The drone's spray tank is filled from a can through a neck on its shoulder. Please design that neck.

Take the tank's outer face at the filler as datum. It is a moulded flat 69 mm across, in HDPE 3 mm thick, with a 48 mm hole; the flat is tilted 44 degrees.

Two bought pieces go on the neck:
- A vented cap with an M55 x 3 female thread. Screwed home, its skirt ends 3 mm above the datum, and its flat gasket (43 to 54 mm across) seals at 18 mm.
- A sieve basket, 41 mm across, with a rim 46 mm wide and 1.5 mm thick. The cap must hold it down, and it must lift out by hand.

The joint to the tank must hold 0.2 bar and the knocks of a filling can. Farm chemicals and sun are normal. 200 a year.

HDPE resists the chemicals and welds to the tank. Without a stabiliser it turns brittle in the sun, so the tube is of a UV-stabilised grade. At 200 a year the neck is turned from thick-walled tube, which wastes less than solid rod and needs no mould.

A 64 x 2.5 mm flange gives the weld a broad ring on the flat and stays 0.5 mm below the cap's skirt. A 47.6 mm spigot, 5 mm deep, centres the neck in its 48 mm hole to within 0.2 mm. At the full 48 mm it would have no play, and could bind before the flange seats. The 42 mm bore clears the basket by 0.5 mm all round.

The M55 x 3 thread runs from 7 mm up to the rim at 18 mm. Below it a relief of 51 mm diameter lets the threading tool run out, and still leaves 4.5 mm of wall. In the rim, a seat 46.4 mm wide and 1.5 mm deep takes the sieve flush, so one gasket presses on both sieve and neck.

CAD program (build123d, mm):

```python
"""Filler neck, turned from tube of UV-stabilised HDPE."""

from build123d import *

SIEVE_PLAY = 0.4
NECK_THREAD = 55
NECK_H = 18
NECK_BORE, NECK_SPIGOT, NECK_FLANGE, NECK_FLANGE_T = 42, 47.6, 64, 2.5  # the spigot has 0.4 of play in the tank's hole of 48


def section(points):
    """A half section for revolving about z, from (radius, z)."""
    with BuildSketch(Plane.XZ) as s:
        Polygon(*points, align=None)
    return s.sketch


def turned(points):
    with BuildPart() as p:
        revolve(section(points), Axis.Z)
    return p.part


NECK_ROOT, NECK_RELIEF, NECK_DEEP, SIEVE_RIM = 51, 4.5, 5, (46, 1.5)

bore, top, rim = NECK_BORE / 2, NECK_THREAD / 2, (SIEVE_RIM[0] + SIEVE_PLAY) / 2
relief = NECK_FLANGE_T + NECK_RELIEF

result = turned([(bore, -NECK_DEEP), (NECK_SPIGOT / 2 - 0.5, -NECK_DEEP), (NECK_SPIGOT / 2, 0.5 - NECK_DEEP), (NECK_SPIGOT / 2, 0), (NECK_FLANGE / 2, 0), (NECK_FLANGE / 2, NECK_FLANGE_T),
               (NECK_ROOT / 2, NECK_FLANGE_T), (NECK_ROOT / 2, relief), (top, relief), (top, NECK_H - 1), (top - 1, NECK_H), (rim, NECK_H), (rim, NECK_H - SIEVE_RIM[1]), (bore, NECK_H - SIEVE_RIM[1])])
```
